- Rear half of a spray nozzle: it clamps a vibrating mesh disc in its seal and brings water to it.
- Datum: nozzle axis; z 0 on the outer face, inwards positive.
- Nozzle cover: ABS, rim at z 5.7, R9.05 to 10.4, to be joined for good. A notch 2.2 mm wide at +x lets the mesh disc's leads out through the rim. The nozzle must be watertight all the same; the seal's lip on the water's side is whole.
- Seal: silicone, 17.8 mm across and 3.2 high when free, on a floor at z 1.4; squeeze it by about an eighth. The mesh disc inside is 16 mm.
- Water comes by a silicone tube of 5 mm bore, with a 3 mm felt wick in it whose end must stay pressed on the mesh while air passes beside it.
- One ST2.2 screw at (-14.5, 2) holds the nozzle. It leans 20° from the axis towards +y, and its boss ends at z 5.7.
- 120,000 a year; hardly any pressure.

A lasting joint to an ABS cover is simplest as an ultrasonic weld, so the cup is moulded in ABS too: a plate 1.5 mm thick and 20.8 mm across, parted on the weld face. The notch in the rim interrupts the weld, so the weld only holds the cup, and the squeezed seal keeps the water in.

Two flat faces would melt unevenly and hold poorly, and the cover's rim is flat. So the cup has an energy director on its weld face: a pointed bead at R9.7, near the middle of the rim, 0.4 mm wide and 0.3 mm high. It melts first and spreads over the rim.

A ring under it reaches down to z 4.2. The seal then has 2.8 mm for its 3.2, a squeeze of an eighth, and the load falls outside R6.9, over the mesh disc's rim, so the disc's middle stays free.

The tube slides over a plain spigot of 5.6 mm, which stretches it by 12 %. A barb there would lock in the tool. The spigot's bore is 3.7 mm, and three small ribs narrow it to 2.6 mm near the mesh. They grip the wick's end, and air passes between them.

The screw leans by 20°, so the ear has a seat cut at that angle with a 4.8 mm spot face for the head. Its hole is a slot about 3.9 mm long, so that the leaning screw passes while the tool still draws along the nozzle's axis.

The model, in FreeCAD:

```python
"""Nozzle cup."""

import math
import FreeCAD as App
import Part
from FreeCAD import Vector

THIN = 2  # width of the ring that squeezes the seal
DRAFT = 1
BOSS_D = 6
SMALL_BOSS_D = 4.8
SMALL_CLEAR_D = 2.4
SLOPE = 20
SPIGOT_L, SPIGOT_STRETCH = 6, 1.12  # how much a spigot widens the silicone tube
TUBE_BORE = 5
OUTLET_BORE = 3.7
WICK_D = 3
WICK_RIBS = 3
SEAL_D = 17.8
SEAL_H = 3.2
SEAL_SQUEEZE = 0.4
NOZZLE_FLOOR, NOZZLE_RIM, CUP_T, CUP_EAR = 1.4, 5.7, 1.5, (14.5, 2)
BEAD_R, BEAD_W, BEAD_H = 9.7, 0.4, 0.3  # energy director, which melts on the cover's rim
UP = Vector(0, 0, 1)


def post(at, root, tip, d):
    """A round post along Z, d across at its tip and wider at its root."""
    h = tip - root
    return Part.makeCone(d / 2 + h * math.tan(math.radians(DRAFT)), d / 2, h, Vector(*at, root))


def tapered_slot(at, length, width, root, tip):
    """An upright slot, long in Y, from the height root to the height tip; it narrows on the way by its draft."""
    x, y = at
    h = tip - root
    r = width / 2
    r_tip = r - h * math.tan(math.radians(DRAFT))
    reach = length / 2 - r
    section = Part.makePolygon([
        Vector(x - r, y - reach, root),
        Vector(x + r, y - reach, root),
        Vector(x + r_tip, y - reach, tip),
        Vector(x - r_tip, y - reach, tip),
        Vector(x - r, y - reach, root),
    ])
    middle = Part.Face(section).extrude(Vector(0, 2 * reach, 0))
    back = Part.makeCone(r, r_tip, h, Vector(x, y + reach, root), UP, 180)
    front = back.rotated(Vector(x, y, 0), UP, 180)
    return middle.multiFuse([back, front]).removeSplitter()


def turned(profile):
    """A solid of revolution about Z from (radius, z) corners."""
    points = [Vector(r, 0, z) for r, z in profile]
    face = Part.Face(Part.makePolygon(points + points[:1]))
    return face.revolve(Vector(0, 0, 0), UP, 360)


def spigot(root, tube_bore):
    """A spigot for a silicone tube, SPIGOT_L long from the height root."""
    r = tube_bore * SPIGOT_STRETCH / 2
    return turned([
        (0, root),
        (r + 0.07, root),
        (r, root + SPIGOT_L - 1),
        (r - 0.15, root + SPIGOT_L),
        (0, root + SPIGOT_L),
    ])


top = NOZZLE_RIM + CUP_T
ear = (-CUP_EAR[0], CUP_EAR[1] + 0.5)

# The face that the nozzle's screw bears on, square to the leaning screw
upright = Vector(0, math.sin(math.radians(SLOPE)), math.cos(math.radians(SLOPE)))
seat = Vector(-CUP_EAR[0], CUP_EAR[1], NOZZLE_RIM + CUP_T / 2) + upright * 1.35

cup = post(ear, top - 0.2, top + 3, BOSS_D - 0.2)
cup = cup.cut(Part.makeCylinder(12, 12, seat, upright))

disc = Part.makeCylinder(SEAL_D / 2 + 1.5, CUP_T, Vector(0, 0, NOZZLE_RIM))
ear_r = (BOSS_D + 0.6) / 2
a = Vector(ear[0], ear[1] + ear_r, NOZZLE_RIM)
b = Vector(ear[0] - ear_r, ear[1], NOZZLE_RIM)
c = Vector(ear[0], ear[1] - ear_r, NOZZLE_RIM)
d = c + Vector(6, 0, 0)
e = a + Vector(6, 0, 0)
outline = Part.Wire([
    Part.Arc(a, b, c).toShape(),
    Part.LineSegment(c, d).toShape(),
    Part.LineSegment(d, e).toShape(),
    Part.LineSegment(e, a).toShape(),
])
lug = Part.Face(outline).extrude(Vector(0, 0, CUP_T))
cup = cup.multiFuse([disc, lug]).removeSplitter()
cup = cup.cut(Part.makeCylinder(SMALL_BOSS_D / 2, 2, seat, upright))  # spot face

# this ring squeezes the seal
ring_z = NOZZLE_FLOOR + SEAL_H - SEAL_SQUEEZE
ring_h = NOZZLE_RIM - ring_z
ring = Part.makeCylinder(SEAL_D / 2, ring_h, Vector(0, 0, ring_z)).cut(
    Part.makeCylinder(SEAL_D / 2 - THIN, ring_h, Vector(0, 0, ring_z))
)
bead = turned([
    (BEAD_R - BEAD_W / 2, NOZZLE_RIM),
    (BEAD_R, NOZZLE_RIM - BEAD_H),
    (BEAD_R + BEAD_W / 2, NOZZLE_RIM),
])  # energy director
cup = cup.multiFuse([ring, bead, spigot(top, TUBE_BORE)]).removeSplitter()
cup = cup.cut(Part.makeCylinder(OUTLET_BORE / 2, CUP_T + SPIGOT_L, Vector(0, 0, NOZZLE_RIM)))

# these hold the wick's end against the mesh
rib_r = (OUTLET_BORE - WICK_D) / 2
rib = Part.makeCone(rib_r + 0.2, rib_r, 2 * CUP_T, Vector(OUTLET_BORE / 2, 0, NOZZLE_RIM))
ribs = [rib.rotated(Vector(0, 0, 0), UP, i * 360 / WICK_RIBS) for i in range(WICK_RIBS)]
cup = cup.multiFuse(ribs).removeSplitter()

cup = cup.cut(tapered_slot((ear[0], ear[1] - 0.2), 3.9, SMALL_CLEAR_D + 0.1, NOZZLE_RIM, top + 3))

result = cup.removeSplitter()
Part.show(result)
```
